- Needed: 600 a year, three in each automated rack carrier.
- Job: the hub of a slow rocking joint. It is welded across a steel plate, 12 mm thick in two places and 15 mm in the third, and rocks with it by 3 degrees at most.
- The plates are 44 mm deep at the joint, centred on its axis. Their holes are cut to suit.
- A fixed 12 mm pin passes through, held in two lugs whose inner faces are 67 mm apart.
- Two flanged composite bushes run on the pin: 12 bore, 14 outside, 12 long overall, with flanges 1 mm thick. They need 0.5 mm of end play on each side.
- Load: up to 2,600 N across the pin, together with a tilting moment of 57 N m.
- Dry and dusty, no lubrication.

A short tube that welds well and holds two bushes in line is turned from bright S235 bar. The lugs set its length: 67 less two flanges and two gaps of 0.5 leaves 64 mm.

The bushes sit at the two ends, about 53 mm between their middles, so the tilting moment adds 57/0.053 = 1,080 N to one of them. That bush carries about 2,380 N on 12 x 11 mm, 18 MPa.

The outside is 26 mm. That leaves a 6 mm wall round the 14 mm bore for the weld, and nearly 9 mm of plate above and below the hole. Welding pulls the bore out of round, so it is reamed for the bushes afterwards. Chamfers of 1 mm at the bore lead the bushes in.

CAD program (build123d, mm):

```python
"""Pivot sleeve."""

import math
from functools import cache
from build123d import *

LEAD_IN = 0.5
SLEEVE_D = 26
SLEEVE_L = 64
PIVOT_BUSH_D = 14
PIVOT_SLEEVE = [(PIVOT_BUSH_D / 2, 0, 1), (SLEEVE_D / 2, 0, LEAD_IN), (SLEEVE_D / 2, SLEEVE_L, LEAD_IN), (PIVOT_BUSH_D / 2, SLEEVE_L, 1)]


def corners(profile):
    """The points of a closed (r, z) profile; a third number chamfers that corner."""
    points = []
    for k, (r, z, *size) in enumerate(profile):
        if not size:
            points.append((r, z))
            continue
        for other in (profile[k - 1], profile[(k + 1) % len(profile)]):
            length = math.dist((r, z), other[:2])
            points.append((r + size[0] * (other[0] - r) / length, z + size[0] * (other[1] - z) / length))
    return points


def half_section(profile):
    with BuildSketch(Plane.XZ) as section:
        with BuildLine():
            Polyline(*corners(profile), close=True)
        make_face()
    return section.sketch


@cache
def make_pivot_sleeve():
    with BuildPart() as sleeve:
        revolve(half_section(PIVOT_SLEEVE), Axis.Z)
    return sleeve.part


result = make_pivot_sleeve()
```
